- The soft palm side of the upper grip on a pair of pliers.
- Datum: the pliers' pivot, handles along +x.
- It lies on a polypropylene sleeve whose core is 8 to 9 mm thick. The core's back runs through y = 15.5 at x = 66, 17.5 at x = 103 and 15.5 at x = 157.
- The sleeve offers steps to end against: 4.2 mm from its inner edge, and 2.7 mm from mouth and butt.
- Three notches, 5 mm long, cross the sleeve's back down to a steel tang. Barbs 0.8 mm high stand in them and must not rattle.
- The palm presses with 445 N over roughly 90 × 12 mm. The thumb must not slide forward onto the joint.
- Wet and oily hands.
- Needed: 200,000 a year.

The palm's pressure is only 445/(90 × 12) = 0.41 MPa, so a thin layer will do. I use 1.5 mm of thermoplastic elastomer: soft to the skin, but too thin to squirm under the squeeze.

It is moulded over the sleeve as a second shot, in a grade that bonds to polypropylene. It wraps the back and both faces and ends square against the sleeve's steps, with no feather edge. The same shot fills the three notches, so the barbs press into soft material and sit tight.

Near the mouth the back rises to y = 20.6, about 3.6 mm above the grip behind it. This guard stops the thumb. Three shallow grooves run round the back for wet hands; they are 0.45 mm deep and lie over the notches, where the cushion reaches down to the tang, so about 3 to 5 mm of it stays beneath.

The part in CadQuery (millimetres):

```python
"""Outer cushion."""

import cadquery as cq
from math import cos, pi, radians, sin, sqrt, tan

DRAFT = 5
EDGE_R = 1
BOX_T = 10
OUTER_TANG_T = 6
TANG_DRAFT = 0.65  # on both faces
OUTER_TANG = ((57, 3.8), (151, 9.5), (151, 14.2), (50, 12.5))
BARBS = (16, 36, 56)
BARB_L = 4
BARB_FOOT = 1.5
OUTER_GRIP = (((58, 1.3, 11.5), (80, 3.7, 12), (108, 5.4, 12), (135, 5, 11.5), (154, 5.5, 11)),
              ((49.3, 15.8), (52, 19.5), (56, 20.6), (60.5, 18.2), (66.5, 17), (78, 17.5), (103, 19), (135, 17.5), (157.5, 17)), 4.2)
GRIP_DRAFT, EDGE_SHARE, BACK_SHARE = 2, 0.18, 0.4  # the section's corner radii are shares of its thickness
MOUTH_R, BUTT_R, SECTIONS = 0.8, 4, 28
RIM, RIM_R = 2.7, 1.5
DENTS, DENT_R, DENT_DEPTH, DENT_BOW = (19.5, 40, 60.5), 5, 0.45, 7  # grooves round the back, from the butt
CUSHION_T, BOND = 1.5, 0.15  # adhesive fills this gap all round the tang, and takes up the forging's scatter
NOTCH_PLAY = 0.5  # each barb catches in a notch of the sleeve, which the cushion fills under a dent
FAR = 150  # a cut that runs right through
UP = cq.Vector(0, 0, 1)


def around(corners):
    """Each corner's point and radius, and the directions to the corners before and after it."""
    points = [cq.Vector(*c[:2]) for c in corners]
    for k, p in enumerate(points):
        after = points[(k + 1) % len(points)]
        yield p, (*corners[k], 0)[2], (points[k - 1] - p).normalized(), (after - p).normalized()


def outline(corners, plane):
    """A closed wire from corners (x, y) or (x, y, radius), the first of them sharp."""
    path = cq.Workplane(plane).moveTo(*corners[0][:2])
    for p, r, u, v in list(around(corners))[1:]:
        if r:
            half = u.getAngle(v) / 2
            start, end = p + u * (r / tan(half)), p + v * (r / tan(half))
            middle = p + (u + v).normalized() * (r / sin(half) - r)
            path = path.lineTo(start.x, start.y).threePointArc((middle.x, middle.y), (end.x, end.y))
        else:
            path = path.lineTo(p.x, p.y)
    return path.close().val()


def grown(corners, gap):
    """Counterclockwise corners moved out by the gap, their arcs staying concentric."""
    moved = []
    for p, r, u, v in around(corners):
        q = p + (v - u).cross(UP) * (gap / (1 - u.dot(v)))
        convex = v.cross(u).z > 0
        moved.append((q.x, q.y, (r + gap if convex else r - gap) if r else 0))
    return moved


def drafted(corners, height, angle):
    """A prism on counterclockwise corners, drawn in toward its top by the angle."""
    top = grown(corners, -height * tan(radians(angle)))
    wires = [outline(corners, cq.Plane.XY()), outline(top, cq.Plane.XY((0, 0, height)))]
    return cq.Workplane(obj=cq.Solid.makeLoft(wires, True))


def curve(points):
    return cq.Edge.makeSpline([cq.Vector(p) for p in points])


def grip_section(a, b, thickness):
    """From the inner edge a to the round back b."""
    width, lean = (b - a).Length, thickness / 2 * tan(radians(GRIP_DRAFT))
    top = [(lean, thickness / 2, EDGE_SHARE * thickness), (width - lean, thickness / 2, BACK_SHARE * thickness)]
    corners = [(0, 0), *[(x, -y, r) for x, y, r in top], (width, 0), *top[::-1]]
    return outline(corners, cq.Plane(origin=a, xDir=b - a, normal=(b - a).cross(UP)))


def flowing(edge, back, under=0):
    """A loft between a grip's two curves, rounded at both ends; a core lies `under` beneath the back and both faces."""
    sections = []
    length = edge.Length()
    for k in range(SECTIONS + 1):
        at = (1 - cos(pi * k / SECTIONS)) / 2
        x, y, thickness = edge.positionAt(at).toTuple()
        a, b = cq.Vector(x, y), back.positionAt(at)
        ends = ((MOUTH_R, at * length), (BUTT_R, (1 - at) * length))
        inset = 0 if under else sum(r - sqrt(r * r - max(0.97 * r - d, 0) ** 2) for r, d in ends)
        across = (b - a).normalized()
        sections.append(grip_section(a + across * inset, b - across * (inset + under / abs(across.y)), thickness - 2 * (inset + under)))
    return cq.Workplane(obj=cq.Solid.makeLoft(sections))


def grip_body(grip):
    """The outside of a whole grip, with three dents round its back."""
    edge, back = curve(grip[0]), curve(grip[1])
    body = flowing(edge, back)
    for dent in DENTS:
        at = 1 - dent / back.Length()
        p, along = back.positionAt(at), back.tangentAt(at)
        reach = DENT_R + DENT_BOW
        ring = (
            cq.Workplane("XY", origin=(p.x, p.y + DENT_R - DENT_DEPTH, 0))
            .circle(DENT_R)
            .revolve(360, (0, -reach, 0), (along.x, along.y - reach, 0))
        )
        body = body.cut(ring)
    return body


def cushion_room(grip, tang):
    """All that the second shot may fill: a zone short of the sleeve's band and rims, less its notched core, which has no guard."""
    edge, back, band = grip
    inner = [cq.Vector(*p[:2]) for p in edge]
    front, rear = ((cq.Vector(back[k]) - inner[k]).normalized() for k in (0, -1))
    rim = cq.Vector(RIM, 0)
    first = (front * band + rim) * (1 / abs(front.y)) + inner[0]
    last = rear * band + inner[-1] - rim
    corners = [(first + front * 25, 0), (first, RIM_R), *[(rear * band + p, FAR) for p in inner[1:-1]], (last, RIM_R), (last + rear * 25, 0)]
    room = drafted([(p.x, p.y, r) for p, r in corners], BOX_T, -GRIP_DRAFT).mirror("XY", union=True)

    core = flowing(curve(edge), curve(back[:1] + back[4:]), CUSHION_T)
    # a notch at each barb: toward the head, out from the tang's back
    notch = [(-BARB_L - NOTCH_PLAY, BOX_T), (NOTCH_PLAY, BOX_T), (NOTCH_PLAY, -BARB_FOOT), (-BARB_L - NOTCH_PLAY, -BARB_FOOT)]
    end = cq.Vector(*tang[-2])
    along = (cq.Vector(*tang[-1]) - end).normalized()
    out = along.cross(UP)
    for at in BARBS:
        points = [end + along * (at + u) + out * v for u, v in notch]
        core = core.cut(drafted([(p.x, p.y) for p in points], BOX_T, -GRIP_DRAFT).mirror("XY", union=True))
    return room.cut(core)


def socket(tang, grip):
    """The tang's room in a grip, without the barbs."""
    # the tang's faces fall away square to the grip's mouth
    a, b = cq.Vector(*grip[0][0][:2]), cq.Vector(*grip[1][0])
    along = (b - a).cross(UP).normalized()
    mouth = cq.Plane(origin=(a + b) * 0.5, xDir=along, normal=along.cross(UP))
    root, fall = OUTER_TANG_T / 2 + BOND, FAR * tan(radians(TANG_DRAFT))
    faces = (
        cq.Workplane(mouth)
        .polyline([(-FAR, -1), (FAR, -1), (FAR, root - fall), (-FAR, root + fall)])
        .close()
        .extrude(FAR, both=True)
    )
    return (
        drafted(grown(tang, BOND), BOX_T / 2 + BOND, DRAFT)
        .intersect(faces)
        .faces(">Z")
        .edges()
        .fillet(EDGE_R)
        .mirror("XY", union=True)
    )


# the cushion is what lies in its room in the grip
result = (
    grip_body(OUTER_GRIP)
    .intersect(cushion_room(OUTER_GRIP, OUTER_TANG))
    .cut(socket(OUTER_TANG, OUTER_GRIP))
)
```
